A circuit board lies flat over a galvanised steel plate, and I need the layer that goes between them. The board carries 24 V with currents of about 5 A, and its copper must never touch the steel, even if someone leans on it while plugging in a connector.

Datum: the centre of an aluminium pedestal, 108 x 72 mm, that stands up through both plate and board. The board reaches from x = -78 to 78 and from y = -72 to 54, with 2 mm corners. M3 screws hold it to the plate at (±73.5, -55) and (±73.5, 48). The opening in the plate is 110 x 74 mm. Keep the board within 2 mm of the plate. The plate is normally warm and can reach 100 °C in a fault, so the layer must not melt or feed a flame. Yearly need: 2,000.

Standoffs would leave the board free to bend toward the steel when a plug is pushed in. A full sheet supports it everywhere and insulates at the same time. Polycarbonate of a V0 grade stays stiff at 100 °C and doesn't feed a flame.

At 1 mm it is thick enough to resist burrs on the plate and stays within the 2 mm allowed. The outline is the board's own, 156 x 126 mm with 2 mm corners, so no edge of the board hangs over bare steel.

The window is 109 x 73 mm. That leaves 0.5 mm round the pedestal and covers the edge of the plate's slightly larger opening. Four 3.2 mm holes let the board's screws pass and locate the sheet, so it needs no glue. With only a flat outline and round holes, a steel-rule die cuts it in one stroke.

The part in build123d (millimetres):

```python
"""Board pad."""

from build123d import *

CUT = Mode.SUBTRACT
TOP_FACE = 156
PEDESTAL = (108, 72)
LINK_BOARD, LINK_FRONT, LINK_Z = (156, 54), -72, TOP_FACE + 1
LINK_HOLES = [(x, y) for x in (-73.5, 73.5) for y in (-55, 48)]


def grown(size, margin):
    return size[0] + 2 * margin, size[1] + 2 * margin


def outline(*corners):
    """A polygon; a third number rounds that corner."""
    turn = sum(a[0] * b[1] - a[1] * b[0] for a, b in zip(corners, corners[1:] + corners[:1]))
    with BuildSketch() as shape:
        Polygon(*[c[:2] for c in (corners if turn > 0 else corners[::-1])], align=None)
        for x, y, radius in (c for c in corners if len(c) > 2):
            fillet(shape.vertices().sort_by_distance((x, y))[0], radius)
    return shape.sketch


t = LINK_Z - TOP_FACE

x, y = LINK_BOARD[0] / 2, LINK_BOARD[1]
with BuildPart() as plate:
    with BuildSketch():
        add(outline((-x, LINK_FRONT, 2), (x, LINK_FRONT, 2), (x, y, 2), (-x, y, 2)))
        RectangleRounded(*grown(PEDESTAL, 0.5), 1, mode=CUT)
        with Locations(*LINK_HOLES):
            Circle(1.6, mode=CUT)
    extrude(amount=t)

result = plate.part
```
